This lid closes the front of a robot's 196 mm wide hull and carries its arm; positions run rearward from the middle of its front edge. M4 screws hold it to a gasketed rim at 9 mm (80 to each side) and at 69, 169, 289 and 409 (91 to each side), and to a cross beam at 418 (0 and 45 to each side), while the next lid begins at 425. Its top lies 33 mm above the gasket and takes the arm's pedestal, with eight M6 screws at (±87, ±51) and (±51, ±87) about 103, a tilting moment of 215 N m and a clear 134 mm square beneath, and two 100 mm long plates centred on 259 and 367, with M4 screws at (±20, ±89), the first covering a hatch through which a 140 x 110 mm board comes out on end; 50 a year, hosed down.

The arm's moment enters through eight screws. With the arm turned the worst way, one of them takes 215,000 x 101 / 40,680, or about 530 N, so an M6 thread in aluminium is ample, and stiffness and weight matter more.

I mill the lid from one block of 6061-T6, 424 x 196 x 33.2 mm. Pockets from below leave a 3 mm skin where nothing is fastened. At least 18 mm stays above the pockets at the pedestal's threads, which are drilled 15 deep and so don't break through into the hull.

Two openings pass right through: 134 mm square under the arm, and 88 x 156 mm for the board. The M4 heads along the rim are sunk by 22 mm. This leaves 11.2 mm in the grip, so a 20 mm screw is long enough, and the top stays clear for the plates. Behind the arm, the side walls are thinned to 4.5 mm between the screws.

The part in CadQuery (millimetres):

```python
"""Deck, in the robot's frame: x runs to the rear and the lid's front edge lies at x = -319, its underside at z = 232.8 and its top at z = 266."""

import cadquery as cq


def grid(us, vs):
    return [(u, v) for u in us for v in vs]


def corners(u, v, about=(0, 0)):
    return grid((about[0] - u, about[0] + u), (about[1] - v, about[1] + v))


PITCH = {2: 0.4, 3: 0.5, 4: 0.7, 5: 0.8, 6: 1, 8: 1.25, 12: 1.5, 16: 1.5, 20: 1.5}
CLEAR = {2: 2.4, 3: 3.4, 4: 4.5, 5: 5.5, 6: 6.6, 8: 9}
HEAD = {2: 3.8, 3: 5.5, 4: 7, 5: 8.5, 6: 10, 8: 13}
SEAM = 0.8
HULL_Y = 98
HULL_TOP = 232
LID_Z = HULL_TOP + SEAM
STATIONS = (-250, -150, -30, 90, 220)  # the hull's frames
DECK_X = (-319, 105)
DECK_Z = 266
DECK_BOLTS = grid(STATIONS[:4], (-91, 91)) + grid((-310,), (-80, 80))
DECK_PLATES = (-60, 48)
DECK_PLATE_BOLTS = corners(20, 89)
HATCH = (88, 156)
BEAM_BOLTS = grid((DECK_X[1] - 6, DECK_X[1] + 7), (-45, 0, 45))
TURRET_X = -216
PEDESTAL_BOLTS, PEDESTAL_ROOM = corners(87, 51) + corners(51, 87), 134


def rect(u0, u1, v0, v1, r, top):
    """A block with rounded corners, from the lid's underside up to top."""
    return (
        cq.Workplane("XY", origin=((u0 + u1) / 2, (v0 + v1) / 2, LID_Z))
        .rect(u1 - u0, v1 - v0)
        .extrude(top - LID_Z)
        .edges("|Z")
        .fillet(r)
    )


def panel(w, h, r, at, top):
    return rect(at[0] - w / 2, at[0] + w / 2, at[1] - h / 2, at[1] + h / 2, r, top)


def shifted(points, u, v=0):
    return [(a + u, b + v) for a, b in points]


def tapped(body, d, points, engaged):
    """Blind threads, two pitches deeper than the screw goes, and drilled two more."""
    return body.pushPoints(points).cboreHole(
        round(d - PITCH[d], 1), d, engaged + 2 * PITCH[d], engaged + 4 * PITCH[d]
    )


def counterbored(body, d, points, sunk):
    return body.pushPoints(points).cboreHole(CLEAR[d], HEAD[d] + (1 if d > 2 else 0.4), sunk)


deck = (
    rect(*DECK_X, -HULL_Y, HULL_Y, 4, DECK_Z)
    .cut(panel(160, 160, 9, (TURRET_X, 0), DECK_Z - 3))
    .cut(rect(TURRET_X + 94, DECK_X[1] - 12, -85, 85, 9, DECK_Z - 3))
    .cut(rect(DECK_X[0] + 14, 0, -43, 43, 9, DECK_Z - 3))
    .cut(rect(TURRET_X - 54, DECK_X[1] - 12, -85, 85, 9, DECK_Z - 18))
)
for a, b in ((TURRET_X + 96, STATIONS[2]), (STATIONS[2] + 9, STATIONS[3])):
    deck = deck.cut(rect(a, b - 9, 4.5 - HULL_Y, HULL_Y - 4.5, 9, DECK_Z - 10))  # bays between the bolts
deck = deck.cut(panel(PEDESTAL_ROOM, PEDESTAL_ROOM, 12, (TURRET_X, 0), DECK_Z))
deck = deck.cut(panel(*HATCH, 12, (DECK_PLATES[0], 0), DECK_Z))

deck = deck.copyWorkplane(cq.Workplane("XY", origin=(0, 0, DECK_Z)))
deck = counterbored(deck, 4, DECK_BOLTS, 22)
deck = counterbored(deck, 4, BEAM_BOLTS[:3], 20)
deck = tapped(deck, 6, shifted(PEDESTAL_BOLTS, TURRET_X), 11)
deck = tapped(deck, 4, [q for x in DECK_PLATES for q in shifted(DECK_PLATE_BOLTS, x)], 6)

result = deck
```
